We need the short shaft that drives the head of our laser cutter along its beam: a belt from the motor turns one pulley on it, and a second pulley drives the head. Make 300 a year.

All positions are from the middle of the drive pulley.
- Drive pulley: 20 wide, centred on 0, pitch radius 11.5 mm. Its belt pulls the opposite way to the large pulley's.
- Two 608 bearings, bore 8: their inner rings lie from 13 to 20 on both sides.
- Large pulley: 20 wide, centred on +33, outside the bearings. A 3 mm spacer keeps it off the ring.
- Both pulleys have an 8 mm bore and a keyway for a 3 x 3 x 16 key, 1.4 deep in the hub.

The shaft is pushed through the block from the minus side, together with its first bearing, and must locate endways against that bearing's inner ring (12.5 outside). It may extend from -30 to +50.

Peak torque is 3.2 N m. Allow 250 N of radial pull on the large pulley. The drive reverses constantly.

Constant reversing could work a pulley loose if only a set screw held it, so both pulleys are keyed. The shaft is C45, turned against a centre so that bearings and pulleys run true together. Its keyseats are then milled and it is blackened.

One diameter runs from -20 to +44, 8 mm to k6. Bearings, spacer and pulleys all go on from the plus end.

At the minus end a 12 mm collar, 2 mm long, stops against the first bearing. It is smaller than the 12.5 mm inner ring, so it can't rub on the rest of the bearing.

The keyseats are 16 mm long, 3 mm wide and 1.8 mm deep, centred on 0 and +33 and cut on the same side. The first ends 5 mm short of each bearing.

The shaft bends most under the drive pulley, because the two belts pull opposite ways. At peak torque the drive belt pulls with 3.2 N m / 11.5 mm = 280 N. 280 N x 33 mm / 4 + 250 N x 16.5 mm / 2 = 4370 N mm, which gives 87 MPa in a plain 8 mm shaft. Torque adds 32 MPa of shear.

The bending reverses with every turn, so fatigue decides. The keyseat's ends about double both stresses, to 174 and 64 MPa, or 206 MPa together. C45 endures about 250 MPa, so all told the drive belt may pull on its pulley with no more than 400 N, which gives 241 MPa.

The belt's own tension goes past that, so the shaft as drawn doesn't hold. Each strand must be tensioned to about 280 N, or the short one goes slack when the head reverses close to the drive pulley. Together they pull with 560 N: 560 N x 33 mm / 4 + 250 N x 16.5 mm / 2 = 6680 N mm, or 133 MPa. Doubled and taken with the torque, that is 288 MPa. The steel must change from C45 to 42CrMo4, quenched and tempered to 1100 MPa, which endures about 400 MPa.

The part in CadQuery (millimetres):

```python
"""Jackshaft."""

import cadquery as cq

PULLEY_W = 20
X_BELT_Y = 17
BEARING_SPAN = 40
REDUCTION_Y = 50
SHAFT_D = 12
JOURNAL_D = 8
JOURNAL_END = 22
SHAFT_KEY = 3
SHAFT_KEY_L = 16
KEYSEAT = 1.8
KEYSEAT_FLOOR = JOURNAL_D / 2 - KEYSEAT
SEAT_R = (JOURNAL_D + 0.006) / 2  # the middle of k6
JACKSHAFT_KEYS = (0, REDUCTION_Y - X_BELT_Y)
LEAD_IN = 0.5


def make_jackshaft():
    """Its origin is the middle of the drive pulley, and the shaft lies along z."""
    shoulder, end = -BEARING_SPAN / 2, JACKSHAFT_KEYS[1] + PULLEY_W / 2 + 1
    shaft = (
        cq.Workplane("XZ")
        .polyline([
            (0, -JOURNAL_END),
            (SHAFT_D / 2, -JOURNAL_END),
            (SHAFT_D / 2, shoulder),
            (SEAT_R, shoulder),
            (SEAT_R, end - LEAD_IN),
            (SEAT_R - LEAD_IN, end),
            (0, end),
        ])
        .close()
        .revolve(360, (0, 0, 0), (0, 1, 0))
    )
    keyseats = (
        cq.Workplane("YZ", origin=(KEYSEAT_FLOOR, 0, 0))
        .pushPoints([(0, middle) for middle in JACKSHAFT_KEYS])
        .slot2D(SHAFT_KEY_L, SHAFT_KEY, 90)
        .extrude(JOURNAL_D - KEYSEAT_FLOOR)
    )
    return shaft.cut(keyseats)


result = make_jackshaft()
```
